- Purpose: give a tensioning screw something to pull from. The screw draws the idler of a long toothed belt toward the end of its beam.
- Beam: aluminium profile, 80 x 80 mm. Two cores in its end face are tapped M8, one 40 mm above the other, 20 mm in from the rear face. Datum: the point midway between them.
- Idler plate: 15 mm thick, flat against the beam's rear face, so its middle lies 27.5 mm behind the datum. Its edge is 25 mm in from the beam's end and has an M6 thread along the beam, level with the datum.
- Tensioning screw: M6 x 50, turned from outside the beam's end.
- Pull: both belt strands at the 160 N peak, 320 N.
- Below, a flat support lies 40 mm under the datum.
- 200 a year; it stands in a closed housing.

This is a flat bracket with three holes, so it is laser cut from 10 mm aluminium plate, drilled, tumbled and anodised. At 200 a year nothing more elaborate is needed.

Two 9 mm holes, 40 mm apart, take M8 screws into the beam's cores. The third hole, 6.6 mm, lies 27.5 mm behind them, in line with the middle of the idler plate's thickness. The tensioning screw turns freely in it and pulls straight on its thread. Of its 50 mm, 10 go through the plate and 25 across the gap, which leaves 15 mm in the idler plate.

The screw's head presses the plate against the beam, and its axis lies only 7.5 mm beyond the beam's edge. There the bending is 320 x 7.5 = 2,400 N mm, about 2 MPa in a section of 64 x 10 mm.

The outline, 51.5 x 64 mm, keeps 12 mm round each hole's centre and ends 8 mm above the support below.

The model, in CadQuery:

```python
"""Jack plate. The origin is the datum, on the beam's end face; x points to the rear, y runs vertically and z points out of the beam's end."""

import cadquery as cq

CLEAR = {3: 3.4, 4: 4.5, 5: 5.5, 6: 6.6, 8: 9}
CHEEK_T = 15
GRID = 40
JACK_T = 10
JACK_EDGE = 12

JACK_PATTERN, JACK_SEAT = [(0, -GRID / 2), (0, GRID / 2)], ((GRID + CHEEK_T) / 2, 0)

plate = (
    cq.Workplane("XY")
    .center(JACK_SEAT[0] / 2, 0)
    .rect(JACK_SEAT[0] + 2 * JACK_EDGE, GRID + 2 * JACK_EDGE)
    .extrude(JACK_T)
    .edges("|Z")
    .fillet(6)
    .faces(">Z")
    .workplane(origin=(0, 0, JACK_T))
    .pushPoints(JACK_PATTERN)
    .hole(CLEAR[8])
    .faces(">Z")
    .workplane(origin=(0, 0, JACK_T))
    .pushPoints([JACK_SEAT])
    .hole(CLEAR[6])
)

result = plate
```
